- Holds four drive carriers, one above another, in the left front corner of a server tray.
- Datum: x from the cage's middle, y from its mouth, z from the tray's underside.
- Carriers: 75.5 wide, 15.6 high, 131.5 long; middles at z 19.5, 36.5, 53.5, 70.5. Each handle's heel needs an opening on the left: y 2 to 7, from 6 below to 2.5 above the middle.
- Tray wall: inner face at x -46; screws at y 12 (z 29, 63) and y 90 (z 20, 54). Posts 7 mm thick stand at x ±39 to ±46, y 0 to 20. On the right, screws come at y 12, same heights.
- Floor screws: x 0, y 46 and 119.
- A lever moves below, up to z 9.6. Its 7.1 mm pivot (-31, 9) and stop leg (-31.2, 28.2) need holding on top; the pivot brings up to 770 N.
- Lid: underside z 79, rivets at y 28 and 84, z 74.
- Backplane: y 134 to 136, two feet 10 wide at x ±18.
- 2,000 a year.

The cage is a U of 1 mm galvanised steel, 78 mm wide outside and 133 mm long. Its floor lies at 10 mm, just above the lever. Inside it is 76 mm wide, so a carrier has 0.25 mm a side.

Separate guide rails would need at least six pieces. Instead the guides are lanced from the walls on the turret punch and stand 2.5 mm inward. They are 1 mm thick in the 1.4 mm between carriers. Each is interrupted from 8 to 17 mm behind the mouth, because the front standoffs sit at nearly the height of the lowest and highest guides.

Four windows in the left wall take the heels. Clinched standoffs bridge the 7 mm to the tray wall and, at the front, pass through the posts. In the floor, 7.1 mm holes hold the pivot and stop leg. At the pivot the sheet sees 770/(7.1 x 1) = 108 MPa, which it bears.

A tongue at the rear has two slots, 10.4 x 2.4 mm, for the backplane's feet.

The part in CadQuery (millimetres):

```python
"""Left cage."""

import itertools
import math
import cadquery as cq

T = 1  # sheet, and the inside radius of its bends
HEIGHT = 80
SIDES = (-1, 1)
CLINCH_HOLE = 4.2  # for M3 standoffs and nuts
CAGE_X, CAGE_W, CAGE_L, CAGE_FLOOR = 168, 78, 133, 10
CAGE_MID = (CAGE_FLOOR + HEIGHT) / 2
BAY_PITCH = (HEIGHT - CAGE_FLOOR - 2 * T) / 4
BAY_Z = [CAGE_MID + (k - 1.5) * BAY_PITCH for k in range(4)]
GUIDE_SPANS, GUIDE_H = [(2, 8), (17, 110)], 3  # one at the mouth, one behind the standoffs
GUIDE_Z = [z + BAY_PITCH / 2 for z in BAY_Z[:-1]]
LID_RIVETS, LID_RIVET_Z = (28, 84), 74
POST_SCREWS, WALL_SCREWS = [(12, 29), (12, 63)], [(90, 20), (90, 54)]  # y, z
BACKPLANE_Y, BACKPLANE_T, BACKPLANE_FEET = CAGE_L + T, 2, (-18, 18)
PIVOT, PIVOT_D, LEVER_SWING = (199, 9), 7.1, 40
CLAW_STOP = (211.5, 20)


def turned(point, about, angle):
    dx, dy = point[0] - about[0], point[1] - about[1]
    c, s = math.cos(math.radians(angle)), math.sin(math.radians(angle))
    return about[0] + dx * c - dy * s, about[1] + dx * s + dy * c


STOP_POST = turned((CLAW_STOP[0], CLAW_STOP[1] + PIVOT_D / 2), PIVOT, LEVER_SWING)  # a leg as thick as the pivot
CAGE_LEGS = [(CAGE_X, 46), (CAGE_X, 119)]


def block(xs, ys, zs):
    middle = tuple(sum(span) / 2 for span in (xs, ys, zs))
    return cq.Workplane("XY").box(*(abs(b - a) for a, b in (xs, ys, zs))).translate(middle)


def floor_holes(points, d):
    return (
        cq.Workplane("XY", origin=(0, 0, CAGE_FLOOR))
        .pushPoints([(side * (u - CAGE_X), y) for u, y in points])
        .circle(d / 2)
        .extrude(T)
    )


side = -1

x, inner, top = (CAGE_W - T) / 2, CAGE_W / 2 - T, HEIGHT - 2 * T

# folded sheet
outside = block((-inner - T, inner + T), (0, CAGE_L), (CAGE_FLOOR, top)).edges("|Y and <Z").fillet(2 * T)
inside = block((-inner, inner), (0, CAGE_L), (CAGE_FLOOR + T, top)).edges("|Y and <Z").fillet(T)
cage = outside.cut(inside)

cage = cage.union(block((-30, 30), (CAGE_L, CAGE_L + 7), (CAGE_FLOOR, CAGE_FLOOR + T)))
for u in BACKPLANE_FEET:
    cage = cage.cut(
        block((u - 5.2, u + 5.2), (BACKPLANE_Y - 0.1, BACKPLANE_Y + BACKPLANE_T + 0.3), (CAGE_FLOOR, CAGE_FLOOR + T))
    )

for s, z, span in itertools.product(SIDES, GUIDE_Z, GUIDE_SPANS):  # lanced guides between the carriers
    cage = cage.cut(block((s * inner, s * (inner + T)), span, (z - GUIDE_H, z)))
    cage = cage.union(block((s * x, s * (x - GUIDE_H)), span, (z - T / 2, z + T / 2)))

for z in BAY_Z:  # windows for the heels of the handles
    cage = cage.cut(block((-inner, -inner - T), (2, 7), (z - 6, z + 2.5)))

# countersinks for flush rivets, from the inner faces of the walls
for s in SIDES:
    wall = cq.Plane(origin=(s * inner, 0, LID_RIVET_Z), xDir=(0, 1, 0), normal=(-s, 0, 0))
    cage = (
        cage.copyWorkplane(cq.Workplane(wall))
        .pushPoints([(y, 0) for y in LID_RIVETS])
        .cskHole(3 + 0.4, 3 + 1.8, 90, depth=T)
    )

# standoffs in both walls; the outer wall has two more
cage = cage.cut(cq.Workplane("YZ").pushPoints(POST_SCREWS).circle(CLINCH_HOLE / 2).extrude(CAGE_W, both=True))
cage = cage.cut(cq.Workplane("YZ").pushPoints(WALL_SCREWS).circle(CLINCH_HOLE / 2).extrude(side * CAGE_W))

cage = cage.cut(floor_holes(CAGE_LEGS, CLINCH_HOLE))
cage = cage.cut(floor_holes([PIVOT, STOP_POST], PIVOT_D))

result = cage
```
